Background: the fastest of three intermediate gears in a small servo, turning freely on a fixed pin. Heights start at the fixed face below it.

- Pin 1.5 mm, hardened. The face below is 3.2 mm across; the next gear on the pin begins at 4.175 mm. Leave about 0.15 mm of end play.
- Driven by a 10-tooth brass pinion, module 0.3, shift +0.25, on 8.55 mm centres, heights -0.3 to 1.7. Ratio 4.7, backlash 0.05.
- Drives a 49-tooth wheel, module 0.3, shift -0.25, on 9 mm centres, heights 1.7 to 3.7. Ratio 49:11, backlash 0.04.
- Pressure angle 25 degrees throughout.
- A fixed boss 6.8 mm across stands 11 mm from the pin.
- 18 mN·m at stall; 2,450 rpm; greased; damp rooms.
- 100,000 a year, with little play on the pin.

The ratios give a 47-tooth wheel and an 11-tooth pinion, made as one moulding. Acetal takes up hardly any water, so the large wheel keeps its size in damp rooms. The pinion's roots see an estimated 48 MPa at stall against a yield of 65, still to be tested.

The wheel is 14.55 mm over its tips and passes the fixed boss with about 0.3 mm to spare. Its face is 1.2 mm, which leaves 0.45 mm under the driven wheel. The pinion runs on to a total length of 4.025 mm, which gives the end play.

Both sets of teeth and the cored bore lie in one mould half, so they stay in line. The bore is then reamed to 1.53 mm, for 0.03 mm of play. Three gates sit in wells 0.4 mm deep in the underside, so their scars cannot rub.

CAD program (CadQuery, mm):

```python
"""First gear, drawn wheel down.

Z = 0 is its underside, which floats 0 to 0.15 mm above the brief's fixed face. The levels named _Z count from a seam of the case, 4.875 mm above that face.
"""

import math
import cadquery as cq

COVER_H = 12.5
RING_H = 0.7
COVER_WALL = 1
LEAD_IN = 0.3
STAGE_1 = (0.3, 10, 47, 1.2, 0.05)
STAGE_2 = (0.3, 11, 49, 2, 0.04)
STAGE_3 = (0.45, 9, 31, 3.2, 0.045)
STAGE_4 = (0.55, 10, 30, 5.8, 0.04)
PRESSURE_ANGLE, SHIFT, PINION_ADDENDUM, WHEEL_FOOT = 25, 0.25, 0.9, 0.55  # all but the angle in modules
TIP_ROOM = 0.07  # between a pinion's tips and its wheel's roots
GAP, END_PLAY = 0.3, 0.15  # room between pieces that pass each other, and along the axes
WHEEL_GAP = GAP + END_PLAY  # between two gears, which both float
GEAR_BORE = 1.53
WELL_D, WELL_DEPTH, GATES = 2, 0.4, 3  # wells that sink the gate scars below the running faces
FIRST_GATE_R = 3.5
BEARING_W = 3
UPPER_BEARING_Z = COVER_H + RING_H - COVER_WALL - BEARING_W
WHEEL_3_Z = UPPER_BEARING_Z - GAP - STAGE_3[3]
OUTPUT_WHEEL_Z = WHEEL_3_Z - WHEEL_GAP - STAGE_4[3]
GEAR_3_Z = OUTPUT_WHEEL_Z - END_PLAY
GEAR_2_Z = GEAR_3_Z - WHEEL_GAP - STAGE_2[3]
GEAR_1_Z = GEAR_2_Z - WHEEL_GAP - STAGE_1[3]


def gear_outline(z, stage, wheel):
    """Involute teeth of a stage's wheel or pinion, with one full round in each root. A pinion has a tooth on +X, a wheel a gap on -X."""
    module, teeth, shift = stage[0], stage[2 if wheel else 1], -SHIFT if wheel else SHIFT
    angle, step = math.radians(PRESSURE_ANGLE), 2 * math.pi / teeth
    pitch = module * teeth / 2
    base = pitch * math.cos(angle)
    foot = pitch - module * (WHEEL_FOOT - shift) - TIP_ROOM if wheel else base
    tip = pitch + module * ((1 if wheel else PINION_ADDENDUM) + shift)
    thickness = module * (math.pi / 2 + 2 * shift * math.tan(angle)) - stage[4] / 2

    def direction(a):
        return cq.Vector(math.cos(a), math.sin(a), 0)

    def flank(part, side, turn):
        """The point that lies so far from foot to tip, and the flank's way there, on the tooth at angle turn."""
        radius = foot + (tip - foot) * part ** 1.5
        roll = math.acos(base / radius)
        half = thickness / (2 * pitch) + math.tan(angle) - angle - math.tan(roll) + roll
        return direction(turn + side * half) * radius, direction(turn + side * (half - roll))

    first = math.pi + step / 2 if wheel else 0
    outline = cq.Workplane("XY", origin=(0, 0, z))
    for k in range(teeth):
        turn = first + k * step
        rising = [flank(i / 8, -1, turn) for i in range(9)]
        falling = [flank(i / 8, 1, turn) for i in range(8, -1, -1)]
        outline = (
            outline
            .spline([p for p, _ in rising], tangents=[rising[0][1], rising[-1][1]])
            .threePointArc(direction(turn) * tip, falling[0][0])
            .spline([p for p, _ in falling], tangents=[-falling[0][1], -falling[-1][1]])
            .tangentArcPoint(flank(0, -1, turn + step)[0], relative=False)
        )
    return outline.close()


def gate_wells(radius):
    """A ring of shallow wells in a gear's underside, one round each pin gate."""
    well = cq.Solid.makeCone(WELL_D / 2, (WELL_D - WELL_DEPTH) / 2, WELL_DEPTH)
    return cq.Workplane("XY").polarArray(radius, 0, 360, GATES).eachpoint(lambda loc: well.moved(loc))


def mouth(x, y, z, diameter, way, size=LEAD_IN):
    """The lead-in of a hole that opens at level z, upward (way 1) or downward (-1)."""
    return cq.Solid.makeCone(
        diameter / 2 + size, diameter / 2 - size / 2, 1.5 * size, cq.Vector(x, y, z), cq.Vector(0, 0, -way)
    )


top = GEAR_3_Z - END_PLAY / 2 - GEAR_1_Z
result = (
    gear_outline(0, STAGE_1, True).extrude(STAGE_1[3])
    .union(gear_outline(STAGE_1[3], STAGE_2, False).extrude(top - STAGE_1[3]))
    .cut(gate_wells(FIRST_GATE_R))
    .faces(">Z").workplane(origin=(0, 0, 0)).hole(GEAR_BORE)
    .cut(mouth(0, 0, 0, GEAR_BORE, -1, LEAD_IN / 2))
)
```
